In a slow crossed roller bearing, neighbouring rollers must not rub on each other. We want a separator for each gap: 44 to a bearing, 132,000 a year.

The rollers are 5 mm in diameter and 4.8 mm long. Their centres stand 6.28 mm apart on an 88 mm circle. Each is tilted 45 degrees, square to the one before it, so the two rollers that a separator touches have crossed axes.

They run in a channel formed by two 90 degree V-grooves that face each other. Across opposite flanks it measures 5.0 mm. Separators are dropped in one by one through a 7 mm round hole, and must not tumble afterwards. The last roller has to fit in too, so the closed-up train needs some slack.

The output turns at 55 rpm at most. The bearing is packed with grease, which should reach the rollers. The separators carry only the push of the train.

With 132,000 a year and hardly any load, this is a moulding. PA6 slides well on steel in grease.

The body is a 4.7 mm square that follows the channel with 0.3 mm of play. It is 2.8 mm thick, so it measures about 5.4 mm from edge to opposite edge and cannot tumble in a 5.0 mm channel. Over its rounded corners it is 6.0 mm, which passes the 7 mm hole.

Each face has a saddle of 2.6 mm radius, slightly more open than the roller. The two saddles are crossed at 90 degrees, as the rollers are. Between them stands a web of 1.1 mm. Roller and web add up to 6.1 mm against a pitch of 6.28. The curve of the track takes up part of that difference, and the rest is the slack that lets the last roller in.

A 1.5 mm hole through the web carries grease from one roller to the next. Both saddles open straight outward, so a two-part mould releases them without slides.

The model, in build123d:

```python
"""Roller spacer. Two crossed saddles, back to back along z, with a grease hole between them."""

from build123d import *

SPACER_W, SPACER_T = 4.7, 2.8  # too large to turn over in the grooves
SPACER_WEB = 1.1  # pushed together, the train leaves a gap of 3 mm, half a roller's pitch
SPACER_HOLE, SPACER_CORNER, SADDLE_R = 1.5, 0.8, 2.6

with BuildPart() as spacer:
    with BuildSketch():
        RectangleRounded(SPACER_W, SPACER_W, SPACER_CORNER)
        Circle(SPACER_HOLE / 2, mode=Mode.SUBTRACT)
    extrude(amount=SPACER_T / 2, both=True)
    for side, turn in ((1, (90, 0, 0)), (-1, (0, 90, 0))):
        with Locations((0, 0, side * (SPACER_WEB / 2 + SADDLE_R))):
            Cylinder(SADDLE_R, 2 * SPACER_W, rotation=turn, mode=Mode.SUBTRACT)

result = spacer.part
```
